Under the plate that carries a mower's two cutters, a guard must keep stones and shoes from the blades, let standing grass in at the front, and touch a hump before the blades do, bearing the cutters' weight of about 80 N. The blade tips run on 254.6 mm circles, 35 mm below the plate, with bolt heads down to 37.4 mm; seen from the front, the axes lie, from the plate's centre, 125 mm right and 35 mm back, and 125 mm left and 35 mm forward. The plate, 406 by 128 mm with round ends, has six M4 threads, at 60 mm along the line of the axes and 48 mm to either side of it, and at 195 mm along it, both ways from the centre; 43 mm hubs turn at the axes, with 62 mm flanges from 15 mm below the plate and the discs from 23.5 mm, and eight screw ends lie on 106 mm circles round them. 4,000 a year.

I mould one open-bottomed tray in 3 mm PP, which takes knocks without cracking and doesn't rust. Two round wells of 137 mm outer radius, joined by a waist, follow the cutters and leave over 6 mm beyond the tips. The walls flare by 2° for the mould. The rim is 41 mm below the plate, 6 mm under the blades and below their bolts, so it meets the ground first.

It has to keep that lead under load. At the wells' fronts the flat roof overhangs the plate by 73 mm. With 80 N on one spot of the rim, a strip of plain roof 146 mm wide would give by 24 mm; with the wall's help I still reckon about 7 mm, and the bolt heads are only 3.6 mm above the rim. So each well has twelve radial ribs under its roof, 2 mm thick and 15 mm deep, from a ring of the same section at 40 mm radius out to the wall. The first ones stand 15° to either side of the line of the axes, the others every 30° from there: all pass the screw heads by 10 mm, and the two wells' ribs meet in the waist. For the mould they taper by 0.5° a side, to 1.7 mm. One such rib with 50 mm of roof (2460 mm⁴, PP at 1300 MPa) bends by 80 × 73³ / (3 × 1300 × 2460) = 3.2 mm under the whole 80 N, and the wall spreads the load over several. The ribs end 18 mm below the plate, clear of the discs.

The grass comes in through 22 slots in the front half, 15 mm high and about 11 mm wide, at 20 mm pitch. They open at the rim, so stalks that stand up to 15 mm above it slide in upright; longer ones bend under the wall and spring up behind it. The mould's core forms the slots without side slides.

Moulded PP varies in length, and the outermost screws are 390 mm apart. Their holes are stretched by 1.5 mm along that line, while the four inner 4.8 mm holes locate the guard. Holes of 50 mm clear the hubs and holes of 7 mm the motor screws' ends. The hubs' flanges don't pass these holes, so the guard goes on before the hubs.

The part in build123d (millimetres):

```python
"""Blade guard. z = 0 is the top of the 5 mm plate, here called the carrier, so its underside is at z = -5; its centre is at y = 9. The front points to -y."""

import math
from build123d import *

SIDES = (-1, 1)
DOWN = (0, 0, -1)
FRONT = Plane.XZ  # sketches in x and z; its normal points to the nose
DRAFT = 1.5  # lean's default, not used here: the guard's walls flare by 2 degrees
BLADE_DROP = 40  # from the carrier's top to the blades' underside
CARRIER_T = 5
CUTTER_X, CUTTER_Y, STAGGER = 125, 9, 35  # the swaths overlap by 4.6; the blades' tips stay 5 apart
CUTTERS = [(s * CUTTER_X, CUTTER_Y + s * STAGGER) for s in SIDES]
CUTTER_ANGLE = math.degrees(math.atan2(STAGGER, CUTTER_X))
MOTOR_PCD = 106
GUARD_R, GUARD_T, GUARD_HOLE, GUARD_WAIST = 137, 3, 50, 130
GUARD_SKIRT = BLADE_DROP - CARRIER_T + 6  # its rim lies below the blades and their bolts, and meets the ground first
GUARD_SLOT, GUARD_SLOTS, GUARD_PITCH = (11, 15), 22, 20  # they let the grass in at the front
GUARD_SCREWS = [(s * along, s * across) for along, across in ((60, 48), (60, -48), (195, 0)) for s in SIDES]
GUARD_CLEAR_D = 4.8
GUARD_PLAY = 1.5
GUARD_RIB, GUARD_RIBS, GUARD_RING_R = (2, 15), 12, 40  # thickness and depth, ribs in a well, radius of their ring; they keep the rim below the bolts under load


def lean(height, angle=DRAFT):
    return height * math.tan(math.radians(angle))


def polar(r, angle):
    return r * math.cos(math.radians(angle)), r * math.sin(math.radians(angle))


def grown(points, by):
    """An anticlockwise polygon with each side moved outward."""
    pts = [Vector(*p) for p in points]
    normals = [Vector((b - a).Y, -(b - a).X).normalized() for a, b in zip(pts, pts[1:] + pts[:1])]
    return [tuple(p + (m + n) * (by / (1 + m.dot(n))))[:2] for p, m, n in zip(pts, normals[-1:] + normals, normals)]


def outline(points, radii=0):
    """A polygon's wire, with a radius for all corners or for each."""
    pts = [Vector(*p) for p in points]
    radii = radii if isinstance(radii, (list, tuple)) else [radii] * len(pts)
    corners = []
    for a, p, b, r in zip(pts[-1:] + pts, pts, pts[1:] + pts[:1], radii):
        u, v = (a - p).normalized(), (b - p).normalized()
        half = math.radians(u.get_angle(v)) / 2
        corners.append([p + u * (r / math.tan(half)), p + (u + v).normalized() * (r / math.sin(half) - r), p + v * (r / math.tan(half))] if r > 0 else [p])
    edges = []
    for here, there in zip(corners, corners[1:] + corners[:1]):
        edges += [Edge.make_three_point_arc(*here)] if len(here) == 3 else []
        edges += [Edge.make_line(here[-1], there[0])] if (here[-1] - there[0]).length > 1e-5 else []
    return Wire(edges)


def prism(points, start, end, radii=0, flare=0.0, plane=Plane.XY, by=0.0):
    """A polygon on plane, grown by some, from start to end along the normal; it flares toward end by that angle."""
    radii = radii if isinstance(radii, (list, tuple)) else [radii] * len(points)
    wires = [plane.offset(h) * outline(grown(points, g), [max(r + g, 0.3) if r else 0 for r in radii]) for h, g in ((start, by), (end, by + lean(abs(end - start), flare)))]
    return Solid.make_loft(wires, True) if flare else Solid.extrude(Face(wires[0]), plane.z_dir * (end - start))


def oblong(x0, x1, y0, y1):
    return [(x0, y0), (x1, y0), (x1, y1), (x0, y1)]


def centred(width, length):
    return oblong(-width / 2, width / 2, -length / 2, length / 2)


def peg(at, way, d, length, flare=0.0):
    """A round boss, pin or hole from at along way; it flares by that angle."""
    plane = Plane(at, z_dir=way)
    return Solid.make_cone(d / 2, d / 2 + lean(length, flare), length, plane) if flare else Solid.make_cylinder(d / 2, length, plane)


def on_cutter_line(along, across):
    (x, y), (u, v) = polar(along, CUTTER_ANGLE), polar(across, CUTTER_ANGLE + 90)
    return x + u, CUTTER_Y + y + v


MOTOR_SCREWS = [polar(MOTOR_PCD / 2, 45 + 90 * k) for k in range(4)]


def guard_body(d):
    top = -CARRIER_T - d
    with BuildPart() as body:
        add([peg((x, y, top), DOWN, 2 * (GUARD_R - d), GUARD_SKIRT, 2) for x, y in CUTTERS])
        add(Pos(0, CUTTER_Y) * Rot(0, 0, CUTTER_ANGLE) * prism(centred(GUARD_R / 2, GUARD_WAIST), top, top - GUARD_SKIRT, flare=2, by=-d))
    return body.part


def guard_ribs():
    """A well's ring and the ribs from it into the wall, about the cutter's axis; they start 1 mm inside the roof."""
    (width, depth), root = GUARD_RIB, 1 - CARRIER_T - GUARD_T
    high, turn = depth + 1, 360 / GUARD_RIBS
    thin = width / 2 - lean(high, 0.5)
    rib = [(-thin, root - high), (thin, root - high), (width / 2, root), (-width / 2, root)]
    with BuildPart() as ribs:
        add(peg((0, 0, root), DOWN, 2 * GUARD_RING_R + width, high, -0.5))
        add(peg((0, 0, root), DOWN, 2 * GUARD_RING_R - width, high, 0.5), mode=Mode.SUBTRACT)
        add([Rot(0, 0, CUTTER_ANGLE + turn * (k + 0.5)) * prism(rib, GUARD_RING_R, GUARD_R - 2, plane=FRONT) for k in range(GUARD_RIBS)])
    return ribs.part


def guard_slots():
    (width, height), rim = GUARD_SLOT, -CARRIER_T - GUARD_SKIRT
    slot = [(-width / 2 - 0.5, rim - 1), (width / 2 + 0.5, rim - 1), (width / 2 - 0.5, rim + height), (0.5 - width / 2, rim + height)]
    places = [(k - (GUARD_SLOTS - 1) / 2) * GUARD_PITCH for k in range(GUARD_SLOTS)]
    return [Pos(x, 0) * prism(slot, -CUTTER_Y - lean(x, CUTTER_ANGLE), 300, (0, 0, 3, 3), plane=FRONT) for x in places]


with BuildPart() as guard:
    add(guard_body(0))
    add(guard_body(GUARD_T), mode=Mode.SUBTRACT)
    add([Pos(x, y) * guard_ribs() for x, y in CUTTERS])
    add(guard_slots(), mode=Mode.SUBTRACT)
    with BuildSketch():
        with Locations(*[on_cutter_line(*p) for p in GUARD_SCREWS[-2:]]):
            SlotCenterToCenter(GUARD_PLAY, GUARD_CLEAR_D, CUTTER_ANGLE)
    extrude(amount=-10, mode=Mode.SUBTRACT)
    holes = [(p, GUARD_HOLE) for p in CUTTERS] + [(on_cutter_line(*p), GUARD_CLEAR_D) for p in GUARD_SCREWS[:-2]]
    holes += [((x + u, y + v), 7) for x, y in CUTTERS for u, v in MOTOR_SCREWS]  # over the motor screws' tips
    add([peg((*p, 0), DOWN, d, 10) for p, d in holes], mode=Mode.SUBTRACT)

result = guard.part
```
